- Carries one wheel of a child's wooden push car and keeps it on. Five per car, 25,000 a year.
- Datum: the flat face of the pine body. Inward from it runs a hole 9 mm across and 18 mm deep, with a flat floor that has a 5 mm opening in its middle.
- Outward sits a maple wheel, 14 mm wide, bore 9.7 mm, with flat sides 19 mm across. It must spin freely, with 1 to 2 mm of side play in all.
- Nothing may stand out more than 30 mm from the face, or the car won't fit its carton.
- A child can grip the outer end: 90 N in any direction, and a twist of 0.34 N m, must not free it. Leaning on the car can put 100 N on the wheel.
- It gets damp, and small fingers and mouths touch it.

A separate cap would be a small piece held by a short joint, so head and shank are one piece of maple, turned from rod and parted off at the head.

The shank is 8.9 mm across, a close fit for glue in the 9 mm hole and 0.8 mm loose in the wheel. It is 33.5 mm long: 18 mm to the hole's floor and 15.5 mm outside, which gives the wheel 1.5 mm of side play with no shim. A 0.6 mm chamfer leads it in.

The glued surface is π × 8.9 × 17.4 = 487 mm², so a 90 N pull makes 0.18 MPa. The same pull across the middle of the head, 19.5 mm out, bends the shank at 25 MPa, which maple stands; the pine needs testing.

The head is 15.5 mm across, overlapping the bore by 2.9 mm all round. It is 8 mm long with its outer edge rounded 5 mm for fingers. Varnish stays off the shank so that the glue holds.

The part in CadQuery (millimetres):

```python
"""Axle peg: the origin is the middle of the head's underside, 15.5 mm out from the body's face, and +z points outward."""

import cadquery as cq

PEG_HOLE = 9
GLUE_PLAY = 0.1
LEAD_IN = 0.6  # chamfer on every glued end
INNER_GAP = 1.2  # body to wheel
OUTER_GAP = 0.3  # wheel to the peg's head
WHEEL_W = 14
PEG_HEAD_D = 15.5
PEG_HEAD_L = 8
PEG_HEAD_R = 5
SHANK_D = PEG_HOLE - GLUE_PLAY
PEG_GRIP = 2 * PEG_HOLE  # glued length; the peg bottoms there, which sets the wheel's side play
JOURNAL_L = INNER_GAP + WHEEL_W + OUTER_GAP
SHANK_L = JOURNAL_L + PEG_GRIP

result = (
    cq.Workplane("XY")
    .circle(PEG_HEAD_D / 2)
    .extrude(PEG_HEAD_L)
    .faces(">Z")
    .edges()
    .fillet(PEG_HEAD_R)
    .union(cq.Workplane("XY").circle(SHANK_D / 2).extrude(-SHANK_L))
    .faces("<Z")
    .edges()
    .chamfer(LEAD_IN)
)
```
